Midway through a servo's reduction, this gear must lift the drive over a fixed tower on a deck at z 0, 6.4 mm across up to z 3.7 mm and 3.4 mm across up to z 6.7, from which a 1.2 mm steel pin rises to z 15.7. Its driver (12 teeth, module 0.3, 20°, shift +0.45, z 1.55 to 4.5) and the wheel it drives (28 teeth, module 0.5, 25°, shift −0.3, z 10.65 to 14.05) share an axis 9 mm away; a 15 mm wheel lies there below z 1.55, and a 7.4 mm pinion between z 4.65 and 10.65. A fixed boss closes the top at z 14.2, the output teeth pass 23 N at stall, and 200,000 greased gears a year are wanted.

A top hat solves the height. The brim is the 48-tooth wheel, the crown passes over the tower, and an 8-tooth pinion stands on top; both counts follow from the 9 mm centres.

The hat is 9.2 mm outside, which clears the neighbouring pinion by about 0.7 mm, and 7.2 mm inside, 0.4 mm clear of the tower all round. That leaves a 1 mm wall. A hub reaches down inside to just above the tower, so the 1.25 mm bore is 7.2 mm long and the tall gear stays upright on a thin pin.

The pinion is 4.1 mm long and covers the driven wheel's 3.4 mm face. Its load is 23 / (3.4 × 0.5) = 14 MPa before tooth form. At 25° a shift of 0.3 keeps eight teeth free of undercut.

Acetal is moulded with both sets of teeth and the bore in one half of the tool. Three gates lie sunk in the brim's underside.

The part in CadQuery (millimetres):

```python
"""Second gear. A top hat that stands over the tower and lifts its pinion to the third gear.

Here z = 0 is the brim's underside, which lies at z 2.25 in the brief.
"""

import math
import cadquery as cq

DRAFT = 0.6
LEAD_IN = 0.3
EDGE_BREAK = 0.1
INSIDE_R = 0.3
PIN_PLAY = 0.05
STAGE_2 = (0.3, 12, 48, 0.45, 20, 0.025)
STAGE_3 = (0.5, 8, 28, 0.3, 25, 0.025)
PINION_ADDENDUM, WHEEL_ADDENDUM, ROOT_CLEARANCE = 0.9, 1.0, 0.25  # in modules
DECK = 20.0
WHEEL_GAP = 0.7
GEAR_1_FACE, GEAR_2_FACE, GEAR_3_FACE, OUT_FACE = 1.2, 1.7, 3.4, 5.3
GEAR_1_Z = DECK + 0.35
GEAR_2_Z = GEAR_1_Z + GEAR_1_FACE + WHEEL_GAP
OUT_Z = GEAR_2_Z + GEAR_2_FACE + WHEEL_GAP
GEAR_TOP = OUT_Z + OUT_FACE + WHEEL_GAP + GEAR_3_FACE
GEAR_2_H = GEAR_TOP - GEAR_2_Z
HAT_D, HAT_WALL, HAT_HUB_D, HAT_HUB_Z = 9.2, 1.0, 3.2, 4.6
HAT_H = GEAR_2_H - GEAR_3_FACE - WHEEL_GAP
GATES = 3
GATE_WELL_D = 1.8
GATE_WELL_DEPTH = 0.4
GEAR_2_GATE_R = 5.2
TOWER_PIN_D = 1.2


def lean(height):
    """How far a drafted wall moves in over that height."""
    return abs(height) * math.tan(math.radians(DRAFT))


def turned(profile):
    """A round feature about the z axis; the profile is (diameter, z) from one end to the other."""
    points = [(0, profile[0][1]), *[(d / 2, z) for d, z in profile], (0, profile[-1][1])]
    return cq.Workplane("XZ").polyline(points).close().revolve(360, (0, 0, 0), (0, 1, 0))


def peg(d, z0, z1):
    """A drafted boss: d across at z0, narrowing toward z1."""
    return turned([(d, z0), (d - 2 * lean(z1 - z0), z1)])


def seat(d, mouth, floor):
    """A drafted bore with a lead-in at its mouth."""
    step = math.copysign(LEAD_IN, floor - mouth)
    return turned([(d + 2 * LEAD_IN, mouth), (d, mouth + step), (d - 2 * lean(floor - mouth), floor)])


def blend_rings(part, *heights):
    """Rounds the ring-shaped inside corners at these heights."""
    return (
        part.edges("%CIRCLE")
        .filter(lambda edge: edge.IsClosed() and any(abs(edge.Center().z - z) < 0.001 for z in heights))
        .fillet(INSIDE_R)
    )


def toothed(stage, teeth, shift, addendum, mate_addendum, phase):
    """An involute spur gear's outline, a tooth centred at the phase angle. Each root is one full round, tangent to both flanks."""
    module, alpha, thinning = stage[0], math.radians(stage[4]), stage[5]
    pitch_r = module * teeth / 2
    base_r, tip_r = pitch_r * math.cos(alpha), pitch_r + module * (addendum + shift)
    root_r = pitch_r - module * (mate_addendum + ROOT_CLEARANCE - shift)
    at_pitch = (math.pi / 2 + 2 * shift * math.tan(alpha) - thinning / module) / teeth

    def roll(r):
        return math.acos(min(base_r / r, 1))

    def half_tooth(r):
        return at_pitch + math.tan(alpha) - alpha - math.tan(roll(r)) + roll(r)

    def flank(r, tooth, side):
        angle = math.radians(phase + 360 * tooth / teeth) + side * half_tooth(r)
        return r * math.cos(angle), r * math.sin(angle)

    def bottom(r):
        """The radius down to which a round reaches that leaves the flanks at r."""
        half_gap = math.pi / teeth - half_tooth(r)
        return r * (math.cos(half_gap) - math.sin(half_gap) * math.tan(math.pi / 4 - (half_gap + roll(r)) / 2))

    blend_r = next(r for r in (root_r + k * module / 100 for k in range(100)) if bottom(r) >= root_r)
    foot_r = max(base_r, blend_r)
    radii = [foot_r + (tip_r - foot_r) * (k / 6) ** 2 for k in range(7)]
    outline = cq.Workplane("XY").moveTo(*flank(blend_r, 0, -1))
    for k in range(teeth):
        if foot_r > blend_r:
            outline = outline.lineTo(*flank(foot_r, k, -1))
        outline = (
            outline.spline([flank(r, k, -1) for r in radii[1:]], includeCurrent=True)
            .lineTo(*flank(tip_r, k, 1))
            .spline([flank(r, k, 1) for r in radii[-2::-1]], includeCurrent=True)
        )
        if foot_r > blend_r:
            outline = outline.lineTo(*flank(blend_r, k, 1))
        outline = outline.threePointArc(flank(bottom(blend_r), k + 0.5, 0), flank(blend_r, k + 1, -1))
    return outline.close()


def pinion(stage):
    return toothed(stage, stage[1], stage[3], PINION_ADDENDUM, WHEEL_ADDENDUM, 0)


def wheel(stage, facing):
    """The stage's wheel, with a gap toward its pinion."""
    return toothed(stage, stage[2], -stage[3], WHEEL_ADDENDUM, PINION_ADDENDUM, facing + 180 / stage[2])


def teeth_between(outline, z0, z1):
    return outline.extrude(z1 - z0).translate((0, 0, z0))


def running_bore(pin_d, z0, z1):
    """A gear's bore, with a lead-in at the end that goes over the pin."""
    d = pin_d + PIN_PLAY
    return turned([(d + 2 * LEAD_IN, z0), (d, z0 + LEAD_IN), (d, z1 - EDGE_BREAK), (d + 2 * EDGE_BREAK, z1)])


def gate_wells(radius):
    """Dimples in a wheel's underside, clear of its thrust face, in which the gate scars lie sunk."""
    well = turned([(GATE_WELL_D, 0), (GATE_WELL_D - GATE_WELL_DEPTH, GATE_WELL_DEPTH)]).val()
    return cq.Workplane("XY").polarArray(radius, 0, 360, GATES).eachpoint(lambda loc: well.moved(loc))


gear = (
    teeth_between(wheel(STAGE_2, 0), 0, GEAR_2_FACE)
    .union(peg(HAT_D, GEAR_2_FACE, HAT_H))
    .cut(seat(HAT_D - 2 * HAT_WALL, 0, HAT_H - HAT_WALL))
    .union(peg(HAT_HUB_D, HAT_H - HAT_WALL, HAT_HUB_Z))
)
gear = (
    blend_rings(gear, GEAR_2_FACE, HAT_H - HAT_WALL)
    .union(teeth_between(pinion(STAGE_3), HAT_H, GEAR_2_H))
    .cut(running_bore(TOWER_PIN_D, HAT_HUB_Z, GEAR_2_H))
    .cut(gate_wells(GEAR_2_GATE_R))
)

result = gear
```
